Each side of a small tracked robot needs a wall that holds its motor, idler and four sprung wheel arms; 4,000 walls a year. Positions are (x, height above floor) in mm. Deck brackets: M4 at x = -46, 0, 46, heights 67 and 85, under a deck at 99 that bends down at 45° from x = 114. Motor: centre (110, 55), six M3 on a 31 mm circle, the first at 30°, with a 12 mm boss at (117, 55). Idler axle: M4 at (-107, 53.5), adjustable 4 mm each way along x. Arm pivots: M4 at x = -94.7, -48.7, -2.7, 43.3, height 41.5. Arm stops: M4 at x = -84, -38, 8, 54, height 56.5. Spring anchors: M2.5 at x = -58.5, -12.5, 33.5, 79.5, height 85. Wheel axles, 6.5 mm thick, cross the wall's plane and rise to 31.5, each 28.3 beyond its pivot. The idler can pull with 42 N, 33 mm outboard.

Everything here is a hole in one plane, so a flat 2 mm plate of 5052-H32 does the job, laser cut because 4,000 a year don't pay for a die. With no bends or countersinks, the same plate serves left and right.

The idler sets the thickness. Its pull bends the plate with 42 N x 33 mm = 1.4 N m. Across the slot about 39 mm of metal is left, which gives 53 MPa.

The lower edge runs at 33 mm. An axle at full lift reaches 31.5 + 3.25 = 34.7 mm and would strike it, so four notches of 6 mm radius leave 2.75 mm round each axle.

Pivot and stop holes are 4.2 mm because they locate the arms. Bracket holes are 4.5 mm, to let the frame settle square. The idler has a slot 4.2 mm wide with 8 mm of travel, and the motor's boss passes through a 12.5 mm hole.

The model, in build123d:

```python
"""Side plate, drawn lying flat: y is the height above the floor (the names in Z), z the thickness."""

from math import acos, cos, degrees, radians, sin
from build123d import *

def polar(r, angle, about=(0, 0)):
    return about[0] + r * cos(radians(angle)), about[1] + r * sin(radians(angle))


SHEET = 2
M25_CLEAR, M3_CLEAR, M4_CLEAR = 2.9, 3.4, 4.5
M4_CLOSE = 4.2
STATION = 46  # pitch of the brackets, swing arms and road wheels
WALL_TOP, WALL_BOTTOM = 98.5, 33
WALL_TAIL, WALL_NOSE, WALL_CORNER = -116, 133, 10
WALL_OUTLINE = [(WALL_TAIL, 46), (-103, WALL_BOTTOM), (111, WALL_BOTTOM), (WALL_NOSE, 48), (WALL_NOSE, 75),
                (110, WALL_TOP), (-90, WALL_TOP), (WALL_TAIL, 71)]
BRACKET_X = [-STATION, 0, STATION]
SCREW_PITCH = 18
WALL_SCREW_Z = [85, 85 - SCREW_PITCH]
KNUCKLE_R = 1.75
RIB_Z = 3.75
WHEEL_D = 38
WHEEL_X, WHEEL_Z = [-70 + k * STATION for k in range(4)], RIB_Z + KNUCKLE_R + WHEEL_D / 2
IDLER_X, IDLER_Z, IDLER_TRAVEL = -107, 53.5, 8  # set with the arms fully down, so that the top run sags by 4
STOP_DX, STOP_Z, ANCHOR_DX, ANCHOR_Z = -14, 56.5, 11.5, WALL_SCREW_Z[0]
PIVOT_Z, AXLE_NOTCH, AXLE_NOTCH_CORNER = 41.5, 6, 3  # the notch clears the wheel axle at full lift
ARM_L = 30
ARM_TRAVEL = 15
ARM_ANGLE = degrees(acos((PIVOT_Z - WHEEL_Z) / ARM_L))  # from plumb, fully down
ARM_AXLE = polar(ARM_L, ARM_ANGLE - 90)
PIVOT_X = [x - ARM_AXLE[0] for x in WHEEL_X]
MOTOR_X, MOTOR_Z, SHAFT_OFFSET = 110, 55, 7
MOTOR_PCD = 31
BOSS_HOLE = 12.5
SPROCKET_X = MOTOR_X + SHAFT_OFFSET

with BuildPart() as plate:
    with BuildSketch() as face:
        Polygon(*WALL_OUTLINE, align=None)
        fillet(face.vertices(), WALL_CORNER)
        with Locations(*[polar(ARM_L, ARM_ANGLE + ARM_TRAVEL - 90, (x, PIVOT_Z)) for x in PIVOT_X]):
            Circle(AXLE_NOTCH, mode=Mode.SUBTRACT)
        fillet(face.vertices().group_by(Axis.Y)[0].sort_by(Axis.X)[1:-1], AXLE_NOTCH_CORNER)
        with Locations(*[(x, z) for x in BRACKET_X for z in WALL_SCREW_Z]):
            Circle(M4_CLEAR / 2, mode=Mode.SUBTRACT)
        with Locations(*[(x, PIVOT_Z) for x in PIVOT_X], *[(x + STOP_DX, STOP_Z) for x in WHEEL_X]):
            Circle(M4_CLOSE / 2, mode=Mode.SUBTRACT)
        with Locations(*[(x + ANCHOR_DX, ANCHOR_Z) for x in WHEEL_X]):
            Circle(M25_CLEAR / 2, mode=Mode.SUBTRACT)
        with Locations((IDLER_X, IDLER_Z)):
            SlotCenterToCenter(IDLER_TRAVEL, M4_CLOSE, mode=Mode.SUBTRACT)
        with Locations((MOTOR_X, MOTOR_Z)):
            with PolarLocations(MOTOR_PCD / 2, 6, 30):
                Circle(M3_CLEAR / 2, mode=Mode.SUBTRACT)
        with Locations((SPROCKET_X, MOTOR_Z)):
            Circle(BOSS_HOLE / 2, mode=Mode.SUBTRACT)
    extrude(amount=SHEET)

result = plate.part
```
